An electrical cabinet on a machine's base needs its rear wall, 60 a year. This is where the air leaves, past a hot braking resistor mounted outside.

Heights are from the base, distances from the cabinet's centre. The wall stands upright at 194 mm up to a height of 39 mm, then leans in by 19 degrees up to 190 mm. Its neighbours do the same at 285 mm, turned 60 degrees to either side. The lid's ledge is welded under the top edge.

On the slope, x runs from the middle and y up from the crease:
- resistor, 240 x 60 mm, at (13, 46), on four press-in standoffs 253 x 44 mm apart, for 7.1 mm holes
- its guard at (26, 46), on four clinch nuts 322 x 56 mm apart, for 5.4 mm holes
- M12 glands at (162, 30) and (162, 62)
- M25 gland at x = -178, 74 mm high

The fan moves 10 l/s, and fingers must stay out of the resistor's way from inside and out.

One sheet gives the upright foot, the slope and the top edge. It is DC01, 1.52 mm thick, laser cut and bent twice: 19 degrees at the crease and 71 at the top, where a 9 mm level flange stiffens the edge and carries the ledge. The side edges are cut so that neighbouring walls meet at their inner edges, which leaves a groove outside for the weld.

The outlet is a row of 23 slots, 6 x 68 mm, at 10 mm pitch, right behind the resistor, so the leaving air cools it. They open 9,200 mm² in all, and 10 l/s passes at about 1.1 m/s. At 6 mm they are too narrow for a finger. The strips between them are 4 mm wide.

Standoffs, clinch nuts and glands get plain round holes, cut in the same run; the gland holes are 0.3 mm over size. The outer edges are broken by 0.3 mm, because hands reach them before welding.

The part in CadQuery (millimetres):

```python
"""Rear wall. Origin on the crease, in the outer face: x across, y up the slope, z outward.
The heights below are from the floor; the base's top, from which the brief counts, is at DECK_TOP."""

import cadquery as cq
from math import cos, radians, sin, tan

COS30 = cos(radians(30))
EDGE_BREAK = 0.3  # on the outline's outer edges; slots and holes stay as cut
DECK_TOP = 63
SHEET_T = 1.52
SHEET_R = 1.52
CABINET_LONG, CABINET_SHORT, CREASE_Z, CABINET_TOP, LEAN = 194, 285, 102, 253, 19
TOP_IN = (CABINET_TOP - CREASE_Z) * tan(radians(LEAN))  # how far the walls lean in
TOP_FLANGE = 9
GLAND_X = -178
GLAND_Z = 137
GLAND_D = 25
PANEL_PLAY = 0.3
RESISTOR_AT = (13, 46)
RESISTOR_SCREWS = (253, 44)
STANDOFF_D = 7.1
GUARD_NUT_HOLE = 5.4
RESISTOR_GLANDS = ((162, 30), (162, 62))
GUARD_AT = (26, 46)
GUARD_SCREWS = (322, 56)
SLOT_W = 6
SLOT_PITCH = 10
OUTLET_SLOTS = (23, 68)


def half_side(own, other):
    """Half the length of a side of a cut triangle, from its own and its neighbours' distance to the middle."""
    return (other - own / 2) / COS30


def up_wall(z):
    """How far up the sloping wall a height lies, from the crease."""
    return (z - CREASE_Z) / cos(radians(LEAN))


def wall_folds(own, other):
    """A wall's sloping face (y from, y to, half widths there) and the fold below and above it: (angle, length, half width at its end and at its root).
    Neighbouring walls meet at their inner edges, and are welded in the groove outside."""
    setback = lambda angle: (SHEET_R + SHEET_T) * tan(radians(angle / 2))
    half = lambda inset: half_side(own - inset, other - inset)
    inset = lambda y: y * sin(radians(LEAN)) + SHEET_T * cos(radians(LEAN))
    low, high = setback(LEAN), up_wall(CABINET_TOP) - setback(90 - LEAN)
    face = (low, high, half(inset(low)), half(inset(high)))
    above = (90 - LEAN, TOP_FLANGE - setback(90 - LEAN), half(TOP_IN + TOP_FLANGE), half(TOP_IN + setback(90 - LEAN)))
    skirt = CREASE_Z - DECK_TOP - low
    return face, (LEAN, skirt, face[2], face[2]), above


def wall_flat(start, end, wide, narrow, bends):
    """A flat of a wall from y = start to end, under z = 0. Its outer edges are broken, but for those at the bends."""
    return (
        cq.Workplane("XY")
        .polyline([(-wide, start), (wide, start), (narrow, end), (-narrow, end)])
        .close()
        .extrude(-SHEET_T)
        .faces(">Z")
        .edges()
        .filter(lambda edge: all(abs(edge.Center().y - y) > 0.01 for y in bends))
        .chamfer(EDGE_BREAK)
    )


def wall_fold(angle, length, tip, root):
    """A bend that starts at y = 0 and turns down from z = 0, with the flat beyond it."""
    axis_z = -SHEET_R - SHEET_T
    bend = (
        cq.Workplane("XZ", origin=(0, 0, axis_z))
        .moveTo(0, SHEET_R + SHEET_T / 2)
        .rect(2 * root, SHEET_T)
        .revolve(angle, (0, 0, 0), (-1, 0, 0))
    )
    flat = wall_flat(0, length, root, tip, (0,)).rotate((0, 0, axis_z), (1, 0, axis_z), -angle)
    return bend.union(flat)


def rear_wall_cutouts():
    count, length = OUTLET_SLOTS
    glands = (
        cq.Workplane("XY")
        .pushPoints([(GLAND_X, up_wall(GLAND_Z))])
        .circle((GLAND_D + PANEL_PLAY) / 2)
        .pushPoints(RESISTOR_GLANDS)
        .circle((12 + PANEL_PLAY) / 2)
        .extrude(-SHEET_T)
    )
    resistor = (
        cq.Workplane("XY", origin=(*RESISTOR_AT, 0))
        .rarray(SLOT_PITCH, SLOT_PITCH, count, 1)
        .slot2D(length, SLOT_W, 90)
        .rarray(*RESISTOR_SCREWS, 2, 2)
        .circle(STANDOFF_D / 2)
        .extrude(-SHEET_T)
    )
    guard = (
        cq.Workplane("XY", origin=(*GUARD_AT, 0))
        .rarray(*GUARD_SCREWS, 2, 2)
        .circle(GUARD_NUT_HOLE / 2)
        .extrude(-SHEET_T)
    )
    return glands.union(resistor).union(guard)


(low, high, wide, narrow), below, above = wall_folds(CABINET_LONG, CABINET_SHORT)

result = (
    wall_flat(low, high, wide, narrow, (low, high))
    .cut(rear_wall_cutouts())
    .union(wall_fold(*below).rotate((0, 0, 0), (0, 0, 1), 180).translate((0, low, 0)))
    .union(wall_fold(*above).translate((0, high, 0)))
)
```
